This is the lower half of a drone's rotor hub. With a plate above, it holds two blades that swing freely. Datum: rotor axis, z up from the pod's underside.

- Shaft: hexagon, 2.4 mm across flats, z = 15.2 to 19.2, with an M1.6 thread in its top. The fixed bush round it ends at z = 15.2; the pod's rim reaches z = 15.1 out to radius 8.
- Blades: eyes 2.7 mm thick with 2.6 mm bores, at x = ±6.4, lying from z = 19.1.
- Upper plate: underside z = 21.9. Its 5.2 mm middle foot comes down to z = 20.15. At x = -6.4 it brings its own blade pin, whose 1.6 mm tip reaches z = 18.0. At x = 6.4 it has a 1.65 mm hole.
- Each blade pulls outward with about 10 N at 8,500 rpm; torque is 4.7 N mm.
- The same hub serves both directions of rotation.

The blades' pull matters most here. A pin held at one end only would see 10 x 1.45 N mm, about 11 MPa in bending. So the pin at x = 6.4 is 2.4 mm thick between the plates, and its 1.6 mm tip enters the upper plate's hole. At x = -6.4 the hub has a matching hole for the plate's own pin. Each half thus carries one pin and steadies the other.

The hub is an ABS moulding: a 1.2 mm plate, 19.2 x 7 mm with round ends, and a 5.2 mm post in the middle. The post holds a hexagon socket 2.44 mm across flats with slight draft, so it slides on by hand and turns with the shaft. Its 0.95 mm roof rests on the shaft's end and is clamped there by the M1.6 screw, so the blades stay free.

The post's foot stops at z = 15.6, 0.4 mm above the fixed bush. With both pins on the centre line, the hub suits either direction.

The part in CadQuery (millimetres):

```python
"""Hub."""

import math

import cadquery as cq

FINE_DRAFT = 0.6  # degrees, on the hexagon socket
PLAY = 0.1  # between mouldings that only lie together
LEAD_IN = 0.3  # for the cone at the mouth of the hexagon socket
CLEAR = 0.2
POD_H = 13.5
JOURNAL_D = 2.8
SHAFT_HEX = 2.4
SHAFT_HEAD = 4
HUB_GAP = 0.4
HUB_SCREW = 1.6
BUSH_PROUD = 1.7
HUB_L, HUB_W, HUB_CORNER, HUB_POST_D = 19.2, 7, 3.1, 5.2
HUB_Z, HUB_T, PLATE_Z, PLATE_T = 17.8, 1.2, 21.9, 1.2
PIN_X, PIN_D, PIN_TIP_D = 6.4, 2.4, 1.6
SHAFT_SHOULDER = POD_H + BUSH_PROUD
SHAFT_TOP = SHAFT_SHOULDER + SHAFT_HEAD
HUB_SCREW_Z = SHAFT_TOP + 1.9


def rod(at, z0, z1, diameter):
    return cq.Workplane("XY", origin=(*at, z0)).circle(diameter / 2).extrude(z1 - z0)


hub = (
    cq.Workplane("XY", origin=(0, 0, HUB_Z))
    .rect(HUB_L, HUB_W)
    .extrude(HUB_T)
    .edges("|Z")
    .fillet(HUB_CORNER)
    .faces("<Z")
    .edges()
    .fillet(0.3)
)
hub = hub.union(rod((0, 0), SHAFT_SHOULDER + HUB_GAP, HUB_SCREW_Z - 0.95, HUB_POST_D))
hub = (
    hub.union(rod((PIN_X, 0), HUB_Z + 0.5, PLATE_Z, PIN_D))
    .union(rod((PIN_X, 0), PLATE_Z, PLATE_Z + PLATE_T - 0.3, PIN_TIP_D))
    .faces(">Z")
    .edges()
    .chamfer(0.2)
)

socket_flat = SHAFT_HEX / 2 + 0.02 + SHAFT_HEAD * math.tan(math.radians(FINE_DRAFT))
socket = (
    cq.Workplane("XY", origin=(0, 0, SHAFT_SHOULDER))
    .polygon(6, 2 * socket_flat / math.cos(math.pi / 6))
    .extrude(SHAFT_HEAD, taper=FINE_DRAFT)
)
mouth = cq.Workplane(
    obj=cq.Solid.makeCone(
        JOURNAL_D / 2 + LEAD_IN,
        JOURNAL_D / 2 - LEAD_IN,
        2 * LEAD_IN,
        pnt=cq.Vector(0, 0, SHAFT_SHOULDER + HUB_GAP),
    )
)
hub = (
    hub.cut(socket)
    .cut(mouth)
    .cut(rod((0, 0), HUB_Z, PLATE_Z, HUB_SCREW + CLEAR))
    .cut(rod((-PIN_X, 0), HUB_Z - 1, PLATE_Z, PIN_TIP_D + PLAY / 2))
)

result = hub
```
